Shaft of a belt-driven spindle motor, 10,000 rpm at most. Stations in mm behind the flange face:
- Pulley: -110 to -45, bore 47.987, with a 2 mm lip over the shaft's end; key 14 x 9 x 56; end disc on three M5 screws at radius 19.
- Flinger: bore 50, 0 to 3.5.
- Front bearing: 55 bore, 20 to 41, held by an M55 x 2 locknut 11 long.
- Rotor core: bore 60, 68 to 362, never removed.
- Rear bearing: 45 bore, 385 to 401, with a 1.75 circlip.
- Resolver rotor: bore 17, 416 to 441, under an M16 x 1.5 nut.

Loads: belt pull 1700 N at -69, and 86 N m in a jam. 400 a year.

Diameters must rise from both ends so that every part slides to its own seat. The highest step is a 66 mm collar from 41 to 68 mm, which stops the front bearing on one side and the core on the other.

At the 52 mm relief beside the front bearing the belt bends the shaft with 1700 x 89 = 151 N m, or 11 MPa. Strength is ample; tempered 42CrMo4 gives hard-wearing seats and threads. It is turned from bar, and the seats are ground between centres. Plain end faces would leave the grinder's centres nothing to run in, so each end has a 60 degree centre hole, 8.5 mm across at the pulley end and 6.7 mm at the M16 end.

The core seat is 60.09 mm, a heavy shrink fit for good. Pulley and flinger get only 0.025 mm, because they come off for service. The shaft end stops at -108 to leave the pulley's lip its 2 mm. The keyway is 5.5 mm deep. Short reliefs beside the threads let the nuts run home.

CAD program (FreeCAD, mm):

```python
"""Shaft."""

import FreeCAD as App
import Part
from FreeCAD import Vector
from math import cos, radians, sin, tan

SHIELD_L, END_PLATE, STACK = 72, 15, 256
CORE_FRONT = SHIELD_L + END_PLATE
CORE_REAR = CORE_FRONT + STACK
SLIP = 0.04
SHRINK, HEAVY_SHRINK = 0.025, 0.09  # interference of the shrink fits: what is pulled off for service, and what stays on
CORE_SEAT = 60
CUP_FLOOR = 3
RING_L = 16
CUP_L = CUP_FLOOR + RING_L
SHAFT, PULLEY_OUT, PULLEY_LIP = 48, 110, 2  # IEC 60072 shaft end, 48 k6 x 110
SHAFT_OUT = PULLEY_OUT - PULLEY_LIP  # it is faced back for the lip that stops the pulley
KEY_W = 14
KEY_H = 9
KEY_L = 56
KEY_DEEP = 5.5
KEY_AT = -74
FRONT_BEARING, FRONT_BEARING_AT = (55, 100, 21), 20  # 6211
REAR_BEARING, REAR_BEARING_AT = (45, 75, 16), 385  # 6009
FRONT_BEARING_END = FRONT_BEARING_AT + FRONT_BEARING[2]
REAR_BEARING_END = REAR_BEARING_AT + REAR_BEARING[2]
K5 = 0.012
FLINGER_SEAT = 50
FLINGER_L = 3.5
NECK = 52
LOCKNUT_L = 11
COLLAR, REAR_SHOULDER, REAR_NECK = 66, 54, 30
CIRCLIP, CIRCLIP_GROOVE = 1.75, 42.5  # DIN 471 for a 45 shaft
STUB = 17
STUB_AT = 416
STUB_THREAD = 16
SHAFT_END = 453
RESOLVER_ROTOR_L = 25
DISC_SCREW_R = 19
DISC_ANGLES = (60, 180, 300)
PULLEY_CENTRE, STUB_CENTRE = (4, 8.5, 7.4), (3.15, 6.7, 5.9)  # centre holes DIN 332 A for grinding: pilot, across, deep
PITCH = {3: 0.5, 4: 0.7, 5: 0.8, 6: 1, 8: 1.25, 10: 1.5, 12: 1.75, 16: 1.5}
TAP_DRILL = {3: 2.5, 4: 3.3, 5: 4.2, 6: 5, 8: 6.8, 10: 8.5, 16: 14.5}
THREAD_DEEP = {"disc": 14, "cleat": 8, "resolver cover": 10, "lid": 10, "entry": 9, "rear cover": 15, "board": 9.5, "trim": 12, "earth": 10, "clamp": 8}


def polar(r, angle):
    return r * cos(radians(angle)), r * sin(radians(angle))


def turned(points):
    """A solid turned about Z from an outline of (radius, z) points."""
    # neighbouring runs may meet in the same point
    outline = [p for i, p in enumerate(points) if i == 0 or p != points[i - 1]]
    corners = [Vector(r, 0, z) for r, z in outline]
    section = Part.Face(Part.makePolygon(corners + corners[:1]))
    return section.revolve(Vector(0, 0, 0), Vector(0, 0, 1), 360)


def drill_depth(d, thread):
    return thread + 2.5 * PITCH[d]


def tapped(d, thread):
    """A blind tapped hole below z = 0, with its tap drill's point."""
    core, deep = TAP_DRILL[d] / 2, drill_depth(d, thread)
    return turned([(0, 0), (d / 2, 0), (d / 2, -thread), (core, -thread), (core, -deep), (0, -deep - core * tan(radians(20)))])


def centre_hole(pilot, across, deep):
    """A 60 degree centre hole below z = 0, with its pilot's point."""
    cone = (across - pilot) / 2 / tan(radians(30))
    return turned([(0, 0), (across / 2, 0), (pilot / 2, -cone), (pilot / 2, -deep), (0, -deep - pilot / 2 * tan(radians(30)))])


def steps(*runs):
    """A turned outline from runs of (diameter, from, to, chamfer at from, chamfer at to)."""
    points = []
    for d, z0, z1, c0, c1 in runs:
        points += [(d / 2 - c0, z0), (d / 2, z0 + c0)] if c0 else [(d / 2, z0)]
        points += [(d / 2, z1 - c1), (d / 2 - c1, z1)] if c1 else [(d / 2, z1)]
    return points


NUT_THREAD = (FRONT_BEARING_AT - LOCKNUT_L - 0.5, FRONT_BEARING_AT - 3)
COLLAR_END, SEAT_END = CORE_FRONT - CUP_L, CORE_REAR + CUP_L + 2
STUB_END = STUB_AT + RESOLVER_ROTOR_L
SHAFT_RUNS = {
    "end": (SHAFT + K5, -SHAFT_OUT, 0, 0.6, 0),
    "flinger": (FLINGER_SEAT + SHRINK, 0, FLINGER_L, 0.3, 0),
    "neck": (NECK, FLINGER_L, NUT_THREAD[0], 0, 0),
    "nut thread": (FRONT_BEARING[0], *NUT_THREAD, 1.5, 0),
    "nut relief": (NECK, NUT_THREAD[1], FRONT_BEARING_AT + 1, 0, 0),
    "front bearing": (FRONT_BEARING[0] + K5, FRONT_BEARING_AT + 1, FRONT_BEARING_END, 0, 0),
    "collar": (COLLAR, FRONT_BEARING_END, COLLAR_END, 0.5, 0.5),
    "core": (CORE_SEAT + HEAVY_SHRINK, COLLAR_END, SEAT_END, 0, 1),
    "shoulder": (REAR_SHOULDER, SEAT_END, REAR_BEARING_AT, 0, 0.5),
    "rear bearing": (REAR_BEARING[0] + K5, REAR_BEARING_AT, REAR_BEARING_END, 0, 0),
    "circlip": (CIRCLIP_GROOVE, REAR_BEARING_END, REAR_BEARING_END + CIRCLIP + 0.1, 0, 0),
    "lead": (REAR_BEARING[0] - 0.2, REAR_BEARING_END + CIRCLIP + 0.1, REAR_BEARING_END + 6, 0, 1),
    "rear neck": (REAR_NECK, REAR_BEARING_END + 6, STUB_AT, 0, 0.5),
    "stub": (STUB - SLIP / 2, STUB_AT, STUB_END - 2, 0, 0),
    "stub relief": (STUB_THREAD - 2.4, STUB_END - 2, STUB_END + 1, 0, 0),
    "stub thread": (STUB_THREAD, STUB_END + 1, SHAFT_END, 0, 1),
}

shaft = turned([(0, -SHAFT_OUT), *steps(*SHAFT_RUNS.values()), (0, SHAFT_END)])

# keyway
x, r = SHAFT / 2 - KEY_DEEP, KEY_W / 2
low, high = KEY_AT - KEY_L / 2 + r, KEY_AT + KEY_L / 2 - r
slot = Part.Wire([
    Part.LineSegment(Vector(x, r, low), Vector(x, r, high)).toShape(),
    Part.Arc(Vector(x, r, high), Vector(x, 0, high + r), Vector(x, -r, high)).toShape(),
    Part.LineSegment(Vector(x, -r, high), Vector(x, -r, low)).toShape(),
    Part.Arc(Vector(x, -r, low), Vector(x, 0, low - r), Vector(x, r, low)).toShape(),
])
shaft = shaft.cut(Part.Face(slot).extrude(Vector(KEY_H, 0, 0)))

# holes in the pulley end
upward = App.Rotation(Vector(1, 0, 0), 180)
for a in DISC_ANGLES:
    hole = tapped(5, THREAD_DEEP["disc"])
    hole.Placement = App.Placement(Vector(*polar(DISC_SCREW_R, a), -SHAFT_OUT), upward)
    shaft = shaft.cut(hole)
hole = centre_hole(*PULLEY_CENTRE)
hole.Placement = App.Placement(Vector(0, 0, -SHAFT_OUT), upward)
shaft = shaft.cut(hole)

# centre hole in the stub
shaft = shaft.cut(centre_hole(*STUB_CENTRE).translated(Vector(0, 0, SHAFT_END)))

result = shaft
Part.show(result)
```
